- Closes the lower end of a gripper's body, and is clamped between body and bracket when the gripper stands on its base.
- Datum: centre of the body's lower end face, z up into the body.
- Body: 53.5 x 38 mm outside; opening 37.5 x 33 mm with 2.5 mm corners; M2.5 threads, 6.5 deep, at (±22.5, ±14).
- Bracket below: M4 screws at (±22.5, ±6) and 3 mm pins at (±22.5, 0) pass through into the body.
- Controller board inside: lower edge at z = 1, from x = 12.5 to 13.7, 31 mm wide.
- Loose leads lie just above z = 0.
- The base must stay flat, with nothing standing proud. The cover may take up to 6 mm of height.
- Indoor use, IP40; removed for service. 3,000 a year.

A flat plate with a locating lip suits milling from 6061-T6: the lip, hollow and outline are cut from inside, then the outer face and countersinks. It is black anodised.

The plate is 4.5 mm thick where the bracket's screws clamp it. Between them it is hollowed to a 2 mm floor, which takes out about 6.5 g and gives the leads room for slack. The lip is 1.5 mm high and has 0.25 mm play in the body's opening.

The controller's edge hangs only 1 mm above the joint and would land on that lip, so a 4 mm wide notch is cut through it on both sides. Four countersunk M2.5 screws lie 0.1 mm under the base. The pin holes are 3.4 mm, so the bracket's pins locate in the body and not in the cover.

The model, in build123d:

```python
"""Bottom cover. Here z = 0 is its outer face, and z points up into the body; the body's lower end face, the brief's datum, is at z = 4.5."""

from build123d import *

SCREWS = {
    2: dict(pitch=0.4, clear=2.4, bore=4.2, head=3.8, key=1.5, cone=4.5),
    2.5: dict(pitch=0.45, clear=2.9, bore=5.0, head=4.5, key=2.0, cone=5.6),
    3: dict(pitch=0.5, clear=3.4, bore=6.0, head=5.5, key=2.5, cone=6.7),
    4: dict(pitch=0.7, clear=4.5, bore=7.5, head=7.0, key=3.0, cone=9.0),
}
EDGE = 0.3  # broken edges and lead-ins
SINK_UNDER = 0.1  # a countersunk head lies this far under its face
BODY_X = 53.5
BODY_Y = 38
BODY_CORNER = 1
CAVITY_X, CAVITY_Y, CAVITY_R = 37.5, 33, 2.5
MOUNT_THREAD = 4
FOOT_X = 45
FOOT_Y = 12
COVER_T = 4.5
COVER_FLOOR, COVER_LIP, COVER_LIP_H, COVER_PLAY = 2, 1.5, 1.5, 0.25
COVER_SCREW = 2.5
COVER_SCREW_Y = 28
COVER_PIN_HOLE, COVER_NOTCH = 3.4, 4  # the lip is notched for the controller's lower edge
BOARD_T = 1.2
BRACKET_X = 9.5
STANDOFF_L = 3
BOARD_X = BRACKET_X + STANDOFF_L


def grid(across, along, about=(0, 0)):
    return [(about[0] + i * across / 2, about[1] + k * along / 2) for i, k in ((-1, -1), (1, -1), (1, 1), (-1, 1))]


FOOT_THREADS = grid(FOOT_X, FOOT_Y)
FOOT_PINS = [(k * FOOT_X / 2, 0) for k in (-1, 1)]
COVER_SCREWS = grid(FOOT_X, COVER_SCREW_Y)
UP = (Align.CENTER, Align.CENTER, Align.MIN)


def cover_plan():
    with BuildSketch(mode=Mode.PRIVATE) as plan:
        Rectangle(BODY_X, BODY_Y)
        chamfer(plan.vertices(), BODY_CORNER)
    return plan.sketch


def cover_lip(inset=0.0):
    with BuildSketch(mode=Mode.PRIVATE) as plan:
        RectangleRounded(CAVITY_X - 2 * (COVER_PLAY + inset), CAVITY_Y - 2 * (COVER_PLAY + inset), CAVITY_R + 2 * inset)
    return plan.sketch


screw = SCREWS[COVER_SCREW]
with BuildPart() as cover:
    extrude(cover_plan(), amount=COVER_T)
    chamfer(cover.edges().group_by(Axis.Z)[0], EDGE)
    extrude(Pos(0, 0, COVER_T) * cover_lip(), amount=COVER_LIP_H)
    chamfer(cover.edges().group_by(Axis.Z)[-1], EDGE)
    extrude(Pos(0, 0, COVER_FLOOR) * cover_lip(COVER_LIP), amount=COVER_T, mode=Mode.SUBTRACT)
    with Locations((BOARD_X + BOARD_T / 2, 0, COVER_T)):
        Box(COVER_NOTCH, BODY_Y, COVER_LIP_H, align=UP, mode=Mode.SUBTRACT)
    with Locations(Rot(180, 0, 0)):
        with Locations(COVER_SCREWS):
            CounterSinkHole(screw["clear"] / 2, screw["cone"] / 2 + SINK_UNDER, counter_sink_angle=90)
        with Locations(FOOT_THREADS):
            Hole(SCREWS[MOUNT_THREAD]["clear"] / 2)
        with Locations(FOOT_PINS):
            Hole(COVER_PIN_HOLE / 2)

result = cover.part
```
